We need a support that carries a compressor's deck on top of its air receiver. Datum: middle of the support, on the deck's flat underside; x along the receiver, y across.

The receiver is a steel cylinder, 600 mm outside, with a 5 mm wall. Its axis runs along x, 333 mm below the datum. Two M8 bolts come down through the deck at x 0, y ±140, and no spanner reaches them from below. At one of the three places an M5 nut, 8.7 mm wide, hangs under the deck at x 6, y 162; its bolt ends 4.5 mm below the deck. There, too, the deck's end wall stands at x 43.

Each support takes 1 kN downward, half at each bolt. It stands indoors, in damp and oily air. Three go into each machine: 2,400 a year.

A laser-cut blank of 3 mm S235 with one fold does the job, and it can be welded to the receiver. Bare, it would rust in the damp air, so it is painted, as the receiver is. The top is 40 x 400 mm. The web is folded down at x −20, away from the end wall. Its lower edge is cut to a 300 mm radius and lies on the shell out to y ±189, which gives a long weld; over the crown the web is 33 mm high.

The bolts sit 18.5 mm from the web. 500 N · 18.5 mm = 9,250 N mm; if only 40 mm of the fold resists (W = 60 mm³), that is 154 MPa, under the steel's 235.

As nobody reaches below, the bolts need captive nuts: the 10.5 mm holes take the collars of M8 weld nuts. A 14 mm hole at x 6, y 162 clears the hanging nut. All three supports have it, so that they stay one part.

CAD program (OpenSCAD, mm):

```openscad
// Saddle. Origin in the middle of its top face.

$fn = 96;

TANK_R = 300;
TANK_Z = 390;
DECK_Z = 725;
DECK_T = 2;
HALF = 310;
SADDLE_X = [240, 670, 1130];
SADDLE_Y = 140;
SADDLE_T = 3;
DRYER_X = 825;
DRYER_W = 350;
STAND_BOLTS = [for (x = [-272 / 2, 272 / 2]) [DRYER_W / 2 + x, 472]];

WIDTH = 40;
LENGTH = 400;
LEG = 100;
eps = 0.1;

drop = DECK_Z - DECK_T - TANK_Z;

function arc(r, centre, from, to, steps = 24) =
    [for (k = [0 : steps])
        let (a = from + (to - from) * k / steps)
        centre + r * [cos(a), sin(a)]];

// A sheet with its top at y = 0 and one leg folded down at -x, with an inside radius of t.
module angle_profile(width, leg, t) {
    centre = [-width / 2 + 2 * t, -2 * t];
    polygon(concat(
        [[width / 2, 0]],
        arc(2 * t, centre, 90, 180),
        [[-width / 2, -leg], [-width / 2 + t, -leg]],
        arc(t, centre, 180, 90),
        [[width / 2, -t]]
    ));
}

// A hole down through the top sheet.
module bore(d, point) {
    translate([point[0], point[1], -SADDLE_T - eps])
        cylinder(d = d, h = SADDLE_T + 2 * eps);
}

difference() {
    rotate([90, 0, 0])
        linear_extrude(LENGTH, center = true)
            angle_profile(WIDTH, LEG, SADDLE_T);

    translate([-21, 0, -drop])
        rotate([0, 90, 0])
            cylinder(r = TANK_R, h = 10, $fn = 720);

    for (y = [-SADDLE_Y, SADDLE_Y])
        bore(10.5, [0, y]);

    // room for the M5 nut that hangs under the deck at one of the three places
    bore(14, [DRYER_X + STAND_BOLTS[1][0] - SADDLE_X[2], STAND_BOLTS[1][1] - HALF]);
}
```
